- Crossbar of a wheelchair's raising leg support. Datum: the knee axis at mid-width; x rearward, y sideways, z up, legs down.
- Joins two 12 mm steel arms, whose inner faces are at y = ±150. Their ends cover x 2 to 43, z -46 to -11.
- Holds two 20 mm guide rods, pointing down, at x 25, y ±115, tops at z -14. They must be removable.
- A welded lug at y -60 brings 7,200 N from the leg actuator. Its eye is at x 45, z -84; the force is nearly level with legs down and nearly along z with legs up.
- A 30 mm wide welded tab under it at x 25, y 25 carries 1,800 N along z.
- A 7 mm cable is tied to the rear face at y 90.
- A sliding carriage reaches up to z -70; leave a finger's 25 mm.
- 100 a year.

A solid bar does three jobs here: beam, rod clamp and weld base. It is sawn from S355 flat bar, 35 × 30 × 300 mm, and welded between the arms.

The actuator's force bends it most: 7,200 N × 90 × 210 / 300 = 454 N·m. With the legs up that acts on the 30 mm depth, giving 454,000 / 5,250 = 86 MPa against a yield of 345 at this thickness. With the legs down it acts on the 35 mm depth, giving 454,000 / 6,125 = 74 MPa, and it also twists the bar, as the eye hangs 55 mm under the bar's middle: 7,200 N × 55 = 396 N·m, or 396,000 / 6,835 = 58 MPa if one side takes it all. At the lug the two come to √(74² + 3 × 58²) = 125 MPa, still well under yield.

The rods' holes lie 2.5 mm behind the bar's middle. That leaves 10 mm of steel in front, enough thread for the M6 set screw that locks each rod. The holes grip over 30 mm, one and a half diameters, and are reamed in one jig after welding so that the rods stay parallel.

The underside is at z -44, 26 mm above the carriage. A blind 6.6 mm hole in the rear face takes a push-in cable tie.

CAD program (OpenSCAD, mm):

```openscad
// Leg yoke. The origin is the bar's middle, which lies at x 22.5, z -29 from the knee axis.
// LEG_YOKE and GUIDE_X are places on the chair: x from the drive axle, z from the floor.

$fn = 96;
eps = 0.01;

SIDES = [-1, 1];  // left, right
TIE_HOLE = 6.6;
LEG_Y = 150;
LEG_YOKE = [307.5, 581];  // joins the knee arms
LEG_YOKE_W = 35;
LEG_YOKE_H = 30;
LEG_YOKE_TIE_Y = 90;
LEG_YOKE_FRONT = LEG_YOKE[0] - LEG_YOKE_W / 2;
GUIDE_X = 310;
GUIDE_Y = 115;
GUIDE_D = 20;

// A blind hole with a conical end, up along z from the origin.
module blind(d, depth) {
    rotate_extrude()
        polygon([[0, -eps], [d / 2, -eps], [d / 2, depth], [0, depth + 0.3 * d]]);
}

difference() {
    cube([LEG_YOKE_W, 2 * LEG_Y, LEG_YOKE_H], center = true);

    for (s = SIDES) {
        // M6, locks the guide rod
        translate([-LEG_YOKE_W / 2 - eps, s * GUIDE_Y, 0])
            rotate([0, 90, 0])
                cylinder(r = 3, h = GUIDE_X - LEG_YOKE_FRONT + eps);

        translate([GUIDE_X - LEG_YOKE[0], s * GUIDE_Y, 0])
            cylinder(d = GUIDE_D, h = LEG_YOKE_H + 2 * eps, center = true);
    }

    translate([LEG_YOKE_W / 2, LEG_YOKE_TIE_Y, 0])
        rotate([0, -90, 0])
            blind(TIE_HOLE, 8);
}
```
